- The floor of an air cylinder that lifts a vacuum valve's stem by 16 mm.
- Datum: its underside, z = 0. Angles run anticlockwise from the air fitting, seen from above.
- Below: a ring 46 mm wide and 1.5 mm thick on a flat housing flange. The base must clamp the ring and not touch the flange. Air from inside the ring needs a way out.
- Above: a cylinder of 39.5 mm bore stands at z = 12, sealed by an O-ring 36 × 2.
- Stem 19.94 mm, in a bush 20 × 23 × 15 and an O-ring 20 × 2.5.
- Piston underside at z = 23.5 when shut; it must not touch.
- Four M2.5 screws pass through on a 52.6 mm circle, at 45 degrees and every 90.
- Two M2.5 × 12 screws from below enter the cylinder by 5 mm, on a 45 mm circle at 105 and 285 degrees.
- Air: 4 to 6 bar through an M5 fitting that seals on a 12 mm flat.
- Outside 57.5 mm; 2,000 a year.

Air, stem and clamping force all meet in this piece. It is turned from 6061-T6, drilled, milled and anodised. Bush seat and stem groove are bored in one chucking, so they share an axis.

A recess 1.4 mm deep takes the 1.5 mm ring and keeps the base 0.1 mm off the flange. A notch 2 mm wide and 2.7 mm high lets the air out over the ring.

The spigot is 39.42 mm wide and 6 mm high. Its groove leaves 1.6 mm for the 2 mm cord, a 20% squeeze for a joint that stands still. The stem's groove leaves 2.18 mm for 2.5 mm cord, 13%, because that seal slides. A 28 mm boss carries this groove above the bush and ends at z = 22.5, 1 mm below the piston.

The M5 port enters from a shallow flat and meets a 2 mm riser, which comes up outside the boss and under the piston. The two lower screws' heads sit in counterbores 5 mm deep, clear of the ring.

The model, in CadQuery:

```python
"""Base. Angles here run from +X; the air fitting is at +Y, so they are the brief's angles plus 90 degrees."""

import cadquery as cq

EDGE = 0.3
LEAD_H, LEAD_W = 1.5, 0.5  # lead-in for the bush
STACK_D = 57.5
SCREWS, SCREW_CIRCLE, SCREW_START = 4, 52.6, 45
SCREW_HOLE = 2.9
TIES, TIE_CIRCLE, TIE_START = 2, 45, 15
TIE_SINK_D = 5
TIE_SINK_H = 5
BASE_H = 12
NOTCH_W, NOTCH_H = 2, 2.7
RECESS_D, RECESS_H = 46.1, 1.4  # shallower than the ring is thick, so that the screws clamp it
SPIGOT_D, SPIGOT_H = 39.42, 6
SPIGOT_GROOVE_D, SPIGOT_GROOVE_W, SPIGOT_GROOVE_Z = 36.3, 2.7, 14
BOSS_D, BOSS_TOP, BOSS_BORE = 28, 22.5, 20.3
BUSH_D = 23
BUSH_L = 15
BUSH_Z = 2
STEM_GROOVE_D, STEM_GROOVE_Z, GROOVE_W = 24.3, 18, 3.3
AIR_D, AIR_DRILL, AIR_Z, AIR_THREAD_L, AIR_DEPTH = 5, 4.2, 6, 8, 14.5  # M5 port
AIR_FLAT = 0.65  # gives a face 12 square for the fitting's seal
FEED_D, FEED_R = 2, 15.4


def boss(d, h, z=0):
    return cq.Workplane(origin=(0, 0, z)).circle(d / 2).extrude(h)


def groove(root, w, z):
    """An outside groove down to the diameter root."""
    return cq.Workplane(origin=(0, 0, z)).circle(STACK_D / 2).circle(root / 2).extrude(w)


def lead_in(d, z):
    """Opens the lower mouth of a bore."""
    return cq.Workplane(obj=cq.Solid.makeCone(d / 2 + LEAD_W, d / 2, LEAD_H, cq.Vector(0, 0, z)))


def screw_places():
    return cq.Workplane().polarArray(SCREW_CIRCLE / 2, SCREW_START, 360, SCREWS)


def tie_places():
    return cq.Workplane().polarArray(TIE_CIRCLE / 2, TIE_START, 360, TIES)


air_port = cq.Workplane("XZ", origin=(0, STACK_D / 2, AIR_Z))

base = (
    boss(STACK_D, BASE_H)
    .union(boss(SPIGOT_D, SPIGOT_H, BASE_H).faces(">Z").edges().chamfer(EDGE))
    .cut(groove(SPIGOT_GROOVE_D, SPIGOT_GROOVE_W, SPIGOT_GROOVE_Z))
    .union(boss(BOSS_D, BOSS_TOP).faces(">Z").edges().chamfer(EDGE))
    .cut(boss(BOSS_BORE, BOSS_TOP))
    .cut(boss(RECESS_D, RECESS_H))
    .cut(boss(BUSH_D, BUSH_Z + BUSH_L))  # H7
    .cut(lead_in(BUSH_D, RECESS_H))
    .cut(boss(STEM_GROOVE_D, GROOVE_W, STEM_GROOVE_Z))
    # lets out the air from inside the ring
    .cut(cq.Workplane().box(STACK_D, NOTCH_W, NOTCH_H, centered=(False, True, False)))
    .cut(screw_places().circle(SCREW_HOLE / 2).extrude(BASE_H))
    .cut(tie_places().circle(SCREW_HOLE / 2).extrude(BASE_H))
    .cut(tie_places().circle(TIE_SINK_D / 2).extrude(TIE_SINK_H))
    # M5 air port
    .cut(air_port.box(STACK_D, STACK_D, 2 * AIR_FLAT))
    .cut(air_port.circle(AIR_D / 2).extrude(AIR_THREAD_L))
    .cut(air_port.circle(AIR_DRILL / 2).extrude(AIR_DEPTH))
    # leads the air under the piston
    .cut(boss(FEED_D, BOSS_TOP, AIR_Z).translate((0, FEED_R, 0)))
)

result = base
```
